- Joins the lower end of a drone's leg to its landing skid.
- Datum: the skid's axis, where the leg's axis crosses it at a right angle; heights run up the leg.
- Skid: tube 18 mm across, with a 4.5 mm hole along the leg's axis. An M4 screw comes through it from below and reaches 21 mm.
- Leg: tube 20 mm outside, 18.6 inside, starting at 16 mm. A 3.2 mm cross hole at 28 mm, square to the skid, takes an M3 bolt.
- A hard level landing brings 210 N per leg. The leg stands 18° from vertical, so part of this is sideways.
- Wet grass, grit and rain.
- 400 a year.

A thin skid tube dents if a leg stands on a point, so the foot is hollowed to the skid's own 18 mm. The hollow reaches from the top of the tube down to 4 mm above its axis and supports a width of 16 mm.

Everything else is round about the leg's axis, so the part is turned from 6061 bar, and the hollow is milled afterwards. The body is 26 mm across at the skid and tapers to the leg's 20 mm.

An 18.36 mm spigot goes 22 mm into the leg, with 0.24 mm of play for glue. The 3.2 mm cross hole takes the bolt that secures the bond.

The M4 thread runs from the hollow up to 22 mm, so the screw holds over 12 mm. Above it the spigot is bored to 15.5 mm, which saves mass and still leaves a 1.4 mm wall.

The part in CadQuery (millimetres):

```python
"""Skid saddle. A saddle on the skid, whose axis is x."""

import cadquery as cq

TUBE_WALL = 0.7
SPIGOT_PLAY = 0.24
LEG_D = 20
SKID_D = 18
FOOT_D, FOOT_FROM, FOOT_TO, FOOT_SPIGOT, FOOT_BORE, FOOT_THREAD = 26, 4, 16, 22, 15.5, 22
FOOT_BOLT_AT, FOOT_BOLT_HOLE = 28, 3.2


def about_z(profile):
    """The round piece with the half section (radius, z)."""
    return cq.Workplane("XZ").polyline(profile).close().revolve(360, (0, 0, 0), (0, 1, 0))


FOOT_R, FOOT_TOP = (LEG_D - SPIGOT_PLAY) / 2 - TUBE_WALL, FOOT_TO + FOOT_SPIGOT
FOOT_OUTSIDE = [(FOOT_R - 0.8, FOOT_TOP), (FOOT_R, FOOT_TOP - 0.8), (FOOT_R, FOOT_TO), (LEG_D / 2, FOOT_TO), (FOOT_D / 2, FOOT_FROM + 2), (FOOT_D / 2, FOOT_FROM)]

skid = cq.Workplane("YZ").circle(SKID_D / 2).extrude(FOOT_D, both=True)
bolt = cq.Workplane("XZ", origin=(0, 0, FOOT_BOLT_AT)).circle(FOOT_BOLT_HOLE / 2).extrude(FOOT_D, both=True)

foot = (
    about_z([*FOOT_OUTSIDE, (4 / 2, FOOT_FROM), (4 / 2, FOOT_THREAD), (FOOT_BORE / 2, FOOT_THREAD), (FOOT_BORE / 2, FOOT_TOP)])
    .cut(skid)
    .cut(bolt)
)

result = foot
```
